Between the plastic end pieces of a small servo sits a band that takes the motor's heat to the air. Origin: case centre, z from the case's bottom.
- It fills z 5.2 to 18 mm, flush with neighbours of 40.5 × 20.5 mm.
- The motor, 17 mm across, passes right through at x −9.8 and gives off 2.6 W without pause.
- Both neighbours locate by lips, 38.8 × 18.8 mm outside and 0.8 mm high.
- Four 2 mm screws pass through at x ±18, y ±8 and clamp the stack.
- From x 0.5 toward the +x end, the inside is needed for a sensor and its wires, over a width of 17 mm.
- A rubber grommet's neck, 5.8 mm wide, crosses the +x wall and reaches up to z 5.6.
- It is visible, and handled by customers.
- 50,000 a year.

The inside is the same at every height, so this is a slice of extrusion in 6063-T6, sawn to length, then machined at its ends and bore. Aluminium spreads the 2.6 W over the whole band. Nylon, 1.7 mm thick, would put about 21 K between motor and air.

The section has a ring round the motor, open toward the end wall, a bay of 17.3 mm width and four 2.5 mm screw channels. The ring is extruded at 16.6 mm and bored to 17.1 mm. That leaves 0.05 mm round the motor, closer than an extruded hole would hold.

Each end has a rebate of 38.9 × 18.9 mm, 0.9 mm deep. The lips have 0.05 mm of play on each side and don't bottom, so the outer rims carry the clamping. A notch 0.4 mm deep takes the grommet. The surface is anodised red.

The part in CadQuery (millimetres):

```python
"""Middle case."""

import cadquery as cq

LENGTH = 40.5
WIDTH = 20.5
MIDDLE_Z = 5.2
DECK_Z = 18
MIDDLE_R = 0.6
OUTPUT_X = 10
CASE_SCREW_PITCH = (36, 16)
LEAD_Z = 4.2
NOTCH_SIZE = (5.8, 2.8)

# Pitch diameters: module * tooth count
MOTOR_PINION_D, WHEEL_1_D = 0.3 * 9, 0.3 * 48
PINION_3_D, OUTPUT_WHEEL_D = 0.5 * 10, 0.5 * 35
CENTRE_X = OUTPUT_X - (OUTPUT_WHEEL_D + PINION_3_D) / 2
MOTOR_X = CENTRE_X - (WHEEL_1_D + MOTOR_PINION_D) / 2
BAY_SIZE = (37.3, 17.3)  # below the deck
REBATE_SIZE, REBATE_R, REBATE_DEPTH = (38.9, 18.9), 1.6, 0.9
MOTOR_BORE, BORE_STOCK, MOTOR_RING_D = 17.1, 0.5, 19.8
END_SLOT_X, BAY_X, PROFILE_R, CHANNEL_D = -15.6, -3, 0.4, 2.5
HEIGHT = DECK_Z - MIDDLE_Z
STANDING = (True, True, False)

base = cq.Workplane("XY", origin=(0, 0, MIDDLE_Z))

# The extruded section: a motor ring open toward the end wall, an electronics bay and four screw channels
bay = (
    base.moveTo((BAY_X + BAY_SIZE[0] / 2) / 2, 0)
    .rect(BAY_SIZE[0] / 2 - BAY_X, BAY_SIZE[1])
    .extrude(HEIGHT)
    .cut(base.moveTo(MOTOR_X, 0).circle(MOTOR_RING_D / 2).extrude(HEIGHT))
    .edges("|Z")
    .edges("<X")
    .fillet(PROFILE_R)
)
motor_room = (
    base.moveTo((END_SLOT_X - BAY_SIZE[0] / 2) / 2, 0)
    .rect(END_SLOT_X + BAY_SIZE[0] / 2, BAY_SIZE[1])
    .extrude(HEIGHT)
    .union(base.moveTo(MOTOR_X, 0).circle((MOTOR_BORE - BORE_STOCK) / 2).extrude(HEIGHT))
    .edges("|Z")
    .edges(
        cq.selectors.BoxSelector(
            (END_SLOT_X - 0.1, -CASE_SCREW_PITCH[1] / 2, MIDDLE_Z),
            (END_SLOT_X + 0.1, CASE_SCREW_PITCH[1] / 2, DECK_Z),
        )
    )
    .fillet(PROFILE_R)
)
channels = base.rarray(*CASE_SCREW_PITCH, 2, 2).circle(CHANNEL_D / 2).extrude(HEIGHT)

case = (
    base.box(LENGTH, WIDTH, HEIGHT, centered=STANDING)
    .edges("|Z")
    .fillet(MIDDLE_R)
    .cut(bay)
    .cut(motor_room)
    .cut(channels)
    .cut(base.moveTo(MOTOR_X, 0).circle(MOTOR_BORE / 2).extrude(HEIGHT))
)

# A rebate in each end for the lips of deck and bottom cover
rebate = base.box(*REBATE_SIZE, REBATE_DEPTH, centered=STANDING).edges("|Z").fillet(REBATE_R)
case = case.cut(rebate).cut(rebate.translate((0, 0, HEIGHT - REBATE_DEPTH)))

# Top of the grommet's notch; the rest lies below this part
notch = cq.Workplane("XY", origin=(LENGTH / 2, 0, LEAD_Z)).box(LENGTH - REBATE_SIZE[0] + 1, *NOTCH_SIZE)
result = case.cut(notch)
```
